The last wheel of a toy's clockwork keeps the spring from running out at once, by knocking a weighted steel pallet to and fro. Datum: the wheel's axis.

- It turns at 225 rpm and should give about 45 full swings of the pallet a second.
- It drives with up to 2.5 N mm, and must start by itself from any position.
- The pallet has two noses, rounded to 0.4 and set 75° apart about the wheel's axis. At mid swing their tips are 5.25 from it, and each moves up to 0.6 in or out.
- The wheel sits on a pinion's eight tooth stubs, 3.1 over the tips, 2.5 at the roots and 1.2 long. Their ends are spread to hold it.
- It must run true without adjustment.
- Oiled once.
- 30,000 a year.

225 rpm is 3.75 turns a second, so 45 swings need 12 points. They stand 30° apart, and the noses' 75° is then two and a half spacings: one nose is in a gap while the other is on a point.

Self-starting decides their shape. Hooked clock teeth could lock against a nose. I use a plain star whose flanks lean about 43° from the radius, so that they push the nose outward. By estimate, friction would have to reach 0.7 to hold it.

After rounding to 0.25 mm, the star is 11.2 over the points and 9.3 at the roots. The noses reach the roots only at the very end of their swing.

It is blanked from 0.5 mm brass, which wears better against a steel pallet than steel would. The hole matches the eight stubs, so the torque doesn't rely on friction. Hole and star are cut in one stroke, and that makes it run true.

The part in build123d (millimetres):

```python
"""Escape wheel. Its points are blunt, so that they lift the pallet's noses instead of wedging them: friction would have to reach 0.7."""

from math import acos, cos, degrees, pi, radians, sin, tan
from build123d import *

STEEL = 0.5  # thickness of the sheet, which is brass for this wheel
MODULE, SHIFT, BACKLASH = 0.4, 0.4, 0.05
ESCAPE_TEETH = 8
SPLINE_H = 0.3
STAR_POINTS, STAR_D, STAR_ROOT_D, STAR_R = 12, 11.4, 9.2, 0.25


def polar(radius, angle, centre=(0, 0)):
    return centre[0] + radius * cos(radians(angle)), centre[1] + radius * sin(radians(angle))


def tip_radius(teeth, shift):
    """A pinion's tips are shortened to keep a land."""
    return MODULE * (teeth / 2 + 1 + shift - 0.2 * (shift > 0))


def gear_outline(teeth, shift):
    """Involute teeth of 20 degrees; the first tooth points along x."""
    pressure, pitch = radians(20), MODULE * teeth / 2
    base, tip, root = pitch * cos(pressure), tip_radius(teeth, shift), pitch - MODULE * (1.25 - shift)
    thick = MODULE * (pi / 2 + 2 * shift * tan(pressure)) - BACKLASH

    def half_angle(radius):
        angle = acos(min(base / radius, 1))
        return degrees(thick / (2 * pitch) + tan(pressure) - pressure - tan(angle) + angle)

    foot = max(base, root)
    radii = (foot, (2 * foot + tip) / 3, tip)
    with BuildSketch() as outline:
        with BuildLine():
            for k in range(teeth):
                middle = 360 * k / teeth
                for side in (-1, 1):
                    ThreePointArc(*(polar(radius, middle + side * half_angle(radius)) for radius in radii))
                    if root < base:
                        Line(*(polar(radius, middle + side * half_angle(base)) for radius in (root, base)))
                Line(*(polar(tip, middle + side * half_angle(tip)) for side in (-1, 1)))
                Line(polar(root, middle + half_angle(foot)), polar(root, middle + 360 / teeth - half_angle(foot)))
        make_face()
    return outline.sketch


def spline_d(teeth):
    return MODULE * (teeth - 2.5 + 2 * SHIFT) + 2 * SPLINE_H


def spline(teeth):
    """The stubs of a pinion's teeth, on which its wheel sits."""
    with BuildSketch() as stubs:
        add(gear_outline(teeth, SHIFT))
        Circle(spline_d(teeth) / 2, mode=Mode.INTERSECT)
    return stubs.sketch


with BuildPart() as wheel:
    with BuildSketch() as star:
        Polygon(*(polar((STAR_ROOT_D if k % 2 else STAR_D) / 2, 180 * k / STAR_POINTS) for k in range(2 * STAR_POINTS)), align=None)
        fillet(star.vertices(), STAR_R)
        add(spline(ESCAPE_TEETH), mode=Mode.SUBTRACT)
    extrude(amount=STEEL)

result = wheel.part
```
